Two of these per drone, 400 a year, join the landing legs to the inner frame.

Datum: mid-length of the part, at the height of the leg tubes' axes; y runs along the part. Two 14 mm leg tubes cross it at y ±65. In a 3 g landing each pushes up with 107 N. A cap below each tube, 36 mm long, is drawn up by M4 threads 13 mm to either side of the tube; the inner one is a stud that also carries a quarter of a 3 kg payload. A 4 mm pin must stand in the part above each tube, to enter a hole in the tube's top.

The frame is a flat ring whose underside is at height 31, with M4 screws coming down at y ±92. At the tubes the part passes through windows in a thin plastic floor, 10 mm wide and 39 mm long; between them it must stay above height 0. Legs are replaced in service, from below.

The ground pushes up, so the saddles are half-rounds open at the bottom: a landing seats the tubes, and the caps only hold them in flight. The legs also drop out downward for repair.

The frame screws are 27 mm outboard of the tubes, so each end sees 107 x 27 = 2.9 N m. The weakest section is the crown over a tube: 10 mm high and 8 mm thick, less the 4 mm pin hole. It takes 43 MPa, far below the yield of 7075-T6. I choose that alloy for the M4 threads, which are used again at each leg change.

All the shape lies in one profile, so it is milled from flat bar lying on its side, 8 mm thick to pass the window with 1 mm each side. An 8 mm deep web joins the saddles, and the ends climb to 10 mm lands under the ring. The saddle faces stop 0.1 mm above the tube's axis, so the caps clamp before metal meets metal. The holes for studs and cap screws are threaded 11.5 mm deep, those under the ring 8.5 mm.

The model, in CadQuery:

```python
"""Arch rail. Screwed under the support ring. Its two saddles open downward, so that the ground presses the arches into them."""

import cadquery as cq

M4_CORE, TAP_ROOM = 3.3, 1.5
KEY_GRIP = 0.03
ARCH_D = 14
ARCH_Y = 65
ARCH_Z = 338
RAIL_T, RAIL_HALF, RAIL_SCREW_Y, RAIL_FILLET = 8, 97, 92, 3
SADDLE_HALF, SADDLE_HIGH, RAIL_WEB = 18, 17, (6, 14)  # heights over the arches' axis
CLAMP_SCREW = 13
CLAMP_GAP = 0.2
ARCH_PIN = 4
DECK_Z = 372
RING_T = 3
RING_Z = DECK_Z - RING_T


def rail_outline():
    """x runs along the rail, y is the height over the arches' axis."""
    inner, outer, split_line, top = ARCH_Y - SADDLE_HALF, ARCH_Y + SADDLE_HALF, CLAMP_GAP / 2, RING_Z - ARCH_Z
    half = [(inner, RAIL_WEB[0]), (inner, split_line), (outer, split_line), (outer, SADDLE_HIGH - 6), (RAIL_HALF, top - 12), (RAIL_HALF, top),
            (2 * RAIL_SCREW_Y - RAIL_HALF, top), (ARCH_Y + ARCH_D / 2, SADDLE_HIGH), (inner, SADDLE_HIGH), (inner - 8, RAIL_WEB[1])]
    return (
        cq.Sketch()
        .polygon([*half, *[(-x, y) for x, y in half[::-1]], half[0]])
        .vertices()
        .filter(lambda v: 1 < v.Center().y < top - 1)
        .fillet(RAIL_FILLET)
        .reset()
        .push([(ARCH_Y, 0), (-ARCH_Y, 0)])
        .circle(ARCH_D / 2, mode="s")
        .reset()
    )


def rail_taps():
    """M4 for the studs, the caps' screws and the support ring's: the mouths, with z out of the rail, and the thread's depth."""
    below = cq.Workplane("XZ", origin=(0, CLAMP_GAP / 2, RAIL_T / 2))
    above = cq.Workplane("ZX", origin=(0, RING_Z - ARCH_Z, RAIL_T / 2))
    return [
        (below, [(s * (ARCH_Y + side * CLAMP_SCREW), 0) for s in (1, -1) for side in (1, -1)], 11.5),
        (above, [(0, s * RAIL_SCREW_Y) for s in (1, -1)], 8.5),
    ]


part = cq.Workplane("XY").placeSketch(rail_outline()).extrude(RAIL_T)

for plane, mouths, depth in rail_taps():
    part = part.copyWorkplane(plane).pushPoints(mouths).hole(4, depth)
    part = part.copyWorkplane(plane).pushPoints(mouths).hole(M4_CORE, depth + TAP_ROOM)

pins = (
    cq.Workplane("XZ", origin=(0, 0, RAIL_T / 2))
    .pushPoints([(ARCH_Y, 0), (-ARCH_Y, 0)])
    .circle((ARCH_PIN - KEY_GRIP) / 2)
    .extrude(3 * SADDLE_HIGH / 2, both=True)
)
result = part.cut(pins)  # the pins are pressed in
```
